Rear half (y above 0) of a hollow tilting beam that carries two rotors and their electronics. Datum: mid-beam; x along the tilt axis, z along the rotor line.

- Front half: meets at y 0; M3 bolts at x ±106.5, z ±6.4. Beam 28 mm wide, ends at x ±111.
- Stub shafts: 7 mm, 11 mm deep in each end; 3 x 20 mm cross pins along y, 7 mm in.
- Motor plates: at z ±17, on M3 rods at x ±15, y 10.5.
- Battery: 72 x 22 x 26 mm, centred at x -57.5, base at z -9 on 1 mm foam pads; lifts out upward, leads at its outer end.
- Control board: on 10 mm spacers at x 39 and 93, z 0; two rubber bands at x 47 and 81.
- Inertial sensor: 21 x 16 mm at x 64, inside, replaceable; its plug passes rearward.
- Leads to tie: four at x -26, z 28; bundles on both edges at x 89.5; one below x 102.
- Load: 20 N at the centre. Two a year.

One print can hold every seat and lead anchor, so this half is PETG. The beam tapers from 34 mm at the motors to 19 mm at its ends, as the bending does.

The ends are solid for 13 mm. Their reamed half seats make a 6.92 mm bore, so the bolts squeeze the 7 mm shafts as the halves meet. The 2.95 mm sockets grip the cross pins. Solid bulkheads from x 10 to 20 on each side carry the motor rods.

The battery bay is 78 x 24 mm inside, which leaves room for leads and a swollen pack. Its walls are only 2 mm, so round corners brace them against the end block. Crossed 3 mm struts replace solid sides. A 16 mm hole in the floor lets a finger push the pack out.

On the other side, walls of 2.8 mm carry two bosses with inserts for the board. A hatch below reaches the sensor, and an 8 x 12 mm window passes its plug. An ear, two edge slots and a saddle take the cable ties.

The part in build123d (millimetres):

```python
"""Beam rear."""

import math
from build123d import *

DOWN = (Align.CENTER, Align.CENTER, Align.MAX)


def both(points):
    """Each point and its mirror image across the first coordinate."""
    return [(side * x, *rest) for x, *rest in points for side in (1, -1)]


M3_CLEAR = 3.4
M3_INSERT = 4
INSERT_HOLE_L = 6
SEAT_PRESS, LEAD_IN = 0.08, 0.4  # the stub shafts' seats are this much under size, and have this chamfer
SHANK_D = 7
CROSS_PIN_IN = 7
PIN_SOCKET = 2.95
PIN_SOCKET_L = 11
SHANK_SEAT = SHANK_D - SEAT_PRESS  # the beam's end blocks squeeze the shanks by this much as they meet
BEAM_HALF, BEAM_W, BEAM_H, BEAM_END_H, BEAM_FLAT = 111, 28, 34, 19, 22
BEAM_WALL, BEAM_RIM, END_BLOCK, BULKHEAD = 2.8, 2.4, 13, (10, 20)
BEAM_BOLTS = both([(106.5, 6.4), (106.5, -6.4)])
TRUSS_BAYS, STRUT = [(-45, -23), (-71, -48), (-97, -74)], 3
BATTERY_X = -57.5
BAY_FROM, BAY_TO, BAY_W = END_BLOCK - BEAM_HALF, -BULKHEAD[1], 24  # room for a longer or swollen pack, and for its leads
BAY_WALL, BAY_CORNER_R, BAY_FLOOR_R = (BEAM_W - BAY_W) / 2, 3, 6
BAY_FLOOR = -10
BAY_FLOOR_END = -88
FINGER_HOLE = 16
RODS = both([(15, 10.5), (15, -10.5)])
BOARD_BANDS = (47, 81)
RUBBER_W = 1.6
RUBBER_T = 1.2
CONTROL_BOARD_X = 66
CONTROL_BOARD_HOLES = both([(27, 0)])
IMU_X = 64
IMU_HATCH = 24
IMU_WAY_X = 81
IMU_WAY = (8, 12)
TIE_SLOT = (3.2, 1.5)
TIE_BAR = 4
BOARD_GRIP_X = 89.5
LOOM_EAR_AT, LOOM_EAR_SLOPE, LOOM_EAR_W, LOOM_EAR_ROOT, LOOM_EAR_BAR = (-26, BEAM_W / 2, 28), 15, 8, 16, 5
SADDLE = (8, 4, 3.5)  # for the lead below x 102; it slopes, and so aims the lead clear of the beam
BEAM_SADDLE_X, BEAM_SADDLE_IN, BEAM_SADDLE_OFF, BEAM_SADDLE_SLOPE, BEAM_SADDLE_FOOT = 102, 5, 2, 45, 7.5


def beam_half_height(x):
    return BEAM_H / 2 - (BEAM_H - BEAM_END_H) / 2 * max(abs(x) - BEAM_FLAT, 0) / (BEAM_HALF - BEAM_FLAT)


def beam_edge(x, side, up):
    """A place on one of the beam's four long edges: x runs along it, y points out of the side, and z out of the top or the bottom."""
    rise = beam_half_height(x + 0.5) - beam_half_height(x - 0.5)
    return Plane((x, side * BEAM_W / 2, up * beam_half_height(x)), x_dir=(side * up, 0, side * rise), z_dir=(-rise, 0, up)).location


UPPER_PHASE_GRIP, SIGNAL_GRIP = beam_edge(BOARD_GRIP_X, 1, 1), beam_edge(BOARD_GRIP_X, 1, -1)
BEAM_SADDLE = beam_edge(BEAM_SADDLE_X, 1, -1) * Location((0, -BEAM_SADDLE_IN, BEAM_SADDLE_OFF), 90) * Rot(0, BEAM_SADDLE_SLOPE, 0)


def tie_slot():
    """Its cutter, at a place on an edge of the beam."""
    with BuildPart() as slot:
        with Locations(Rot(-45, 0, 0) * Pos(0, 0, -TIE_BAR / math.sqrt(2))):
            Box(TIE_SLOT[0], 3 * TIE_BAR, TIE_SLOT[1], align=DOWN)
    return slot.part


def tie_saddle(foot=1):
    """The lead lies on it, and the tie goes through its tunnel. Its foot is sunk in the face that it stands on."""
    long, wide, high = SADDLE
    with BuildPart() as saddle:
        with BuildSketch(Plane.XZ) as side:
            with Locations((0, high)):
                Rectangle(long, high + foot, align=(Align.CENTER, Align.MAX))
            fillet(side.vertices().group_by(Axis.Y)[-1], 1.5)
            Rectangle(*TIE_SLOT, mode=Mode.SUBTRACT, align=(Align.CENTER, Align.MIN))
        extrude(amount=wide / 2, both=True)
    return saddle.part


def beam_outline(inset=0):
    corners = [(x, beam_half_height(x) - inset) for x in (BEAM_HALF, BEAM_FLAT, -BEAM_FLAT, -BEAM_HALF)]
    with BuildSketch() as outline:
        Polygon(*corners, *[(x, -z) for x, z in reversed(corners)], align=None)
    return outline.sketch


def truss_windows():
    """Four windows to a bay, between its crossed struts."""
    with BuildSketch() as windows:
        for left, right in TRUSS_BAYS:
            corners = [(x, side * (beam_half_height(x) - STRUT - 0.5)) for x, side in ((left, -1), (right, -1), (right, 1), (left, 1))]
            Polygon(*corners, align=None)
            for a, b in (corners[::2], corners[1::2]):
                SlotArc(Edge.make_line(a, b), STRUT, mode=Mode.SUBTRACT)
    return windows.sketch


def beam_half(side):
    """The half on that side of the split: -1 the front, 1 the rear."""
    deep, room = -side * BEAM_W / 2, -side * (BEAM_W / 2 - BEAM_WALL)
    with BuildPart() as half:
        extrude(Plane.XZ * beam_outline(), amount=deep)
        with BuildSketch(Plane.XZ):
            add(beam_outline(BEAM_RIM))
            with Locations((BULKHEAD[1], 0)):
                Rectangle(BEAM_HALF - END_BLOCK - BULKHEAD[1], BEAM_H, align=(Align.MIN, Align.CENTER), mode=Mode.INTERSECT)
            Rectangle(2 * BULKHEAD[0], BEAM_H - 2 * BEAM_RIM)
        extrude(amount=room, mode=Mode.SUBTRACT)
        with BuildSketch(Plane.XY.offset(BAY_FLOOR)) as bay:  # battery bay; round corners brace its thin walls against the end block
            with Locations((BAY_FROM, 0)):
                Rectangle(BAY_TO - BAY_FROM, BAY_W, align=(Align.MIN, Align.CENTER))
            fillet(bay.vertices().group_by(Axis.X)[0], BAY_CORNER_R)
        extrude(amount=BEAM_H, mode=Mode.SUBTRACT)
        with BuildSketch(Plane.XY.offset(BAY_FLOOR)) as opening:  # the pack's leads go down past the end of the floor
            with Locations((BAY_FROM, 0)):
                Rectangle(BAY_FLOOR_END - BAY_FROM, BAY_W, align=(Align.MIN, Align.CENTER))
            fillet(opening.vertices().group_by(Axis.X)[-1], BAY_FLOOR_R)
            fillet(opening.vertices().group_by(Axis.X)[0], BAY_CORNER_R)
        extrude(amount=-BEAM_H, mode=Mode.SUBTRACT)
        with Locations((BATTERY_X, 0, BAY_FLOOR)):  # a finger pushes the pack out under its middle
            Cylinder(FINGER_HOLE / 2, BEAM_H, align=DOWN, mode=Mode.SUBTRACT)
        extrude(Plane.XZ * truss_windows(), amount=deep, mode=Mode.SUBTRACT)
        with BuildSketch(Plane.XZ):
            with Locations(*BEAM_BOLTS):
                Circle(M3_CLEAR / 2)
        extrude(amount=deep, mode=Mode.SUBTRACT)
        with Locations(*[(x, y) for x, y in RODS if y * side > 0]):
            Cylinder(M3_CLEAR / 2, BEAM_H, mode=Mode.SUBTRACT)
        for end in (1, -1):
            with Locations(Location((end * BEAM_HALF, 0, 0), (0, end * 90, 0))):
                Cylinder(SHANK_SEAT / 2, END_BLOCK, align=DOWN, mode=Mode.SUBTRACT)
                Cone(SHANK_SEAT / 2, SHANK_SEAT / 2 + LEAD_IN, LEAD_IN, align=DOWN, mode=Mode.SUBTRACT)
            with Locations(Location((end * (BEAM_HALF - CROSS_PIN_IN), 0, 0), (90, 0, 0))):
                Cylinder(PIN_SOCKET / 2, 2 * PIN_SOCKET_L, mode=Mode.SUBTRACT)
    return half.part


with BuildPart() as half:
    add(beam_half(1))
    with Locations(*[Location((CONTROL_BOARD_X - x, BEAM_W / 2, z), (-90, 0, 0)) for x, z in CONTROL_BOARD_HOLES]):
        Cylinder(M3_INSERT, INSERT_HOLE_L + 1.5, align=DOWN)
        Cylinder(M3_INSERT / 2, INSERT_HOLE_L, align=DOWN, mode=Mode.SUBTRACT)
    with BuildSketch(Plane.XZ.offset(-BEAM_W / 2)):  # the inertial sensor's plug passes here
        with Locations((IMU_WAY_X, 0)):
            RectangleRounded(*IMU_WAY, 1.5)
    extrude(amount=BEAM_WALL, mode=Mode.SUBTRACT)
    with Locations((IMU_X, 0)):  # and the sensor is changed through the underside
        Box(IMU_HATCH, BEAM_W - 2 * BEAM_WALL, BEAM_H, align=DOWN, mode=Mode.SUBTRACT)
    with Locations(*[(x, 0, 0) for x in BOARD_BANDS]):  # the board's rubber bands pass here
        Box(RUBBER_W + 1.4, 2 * (RUBBER_T + 0.4), BEAM_H, mode=Mode.SUBTRACT)
    with BuildSketch(Plane.XZ.offset(-BEAM_W / 2)):  # ear on the bay's wall, for the four supply leads
        tip = Location(LOOM_EAR_AT[::2], -LOOM_EAR_SLOPE)
        root = BEAM_H / 2 - STRUT
        Polygon((BAY_TO - LOOM_EAR_ROOT, root), (BAY_TO, root), *[(tip * Pos(side * LOOM_EAR_W / 2, 0)).position for side in (1, -1)], align=None)
        with Locations(tip * Pos(0, -LOOM_EAR_BAR)):
            Rectangle(*TIE_SLOT, align=(Align.CENTER, Align.MAX), mode=Mode.SUBTRACT)
    extrude(amount=BAY_WALL)
    with Locations(UPPER_PHASE_GRIP, SIGNAL_GRIP):
        add(tie_slot(), mode=Mode.SUBTRACT)
    with Locations(BEAM_SADDLE):
        add(tie_saddle(BEAM_SADDLE_FOOT))

result = half.part
```
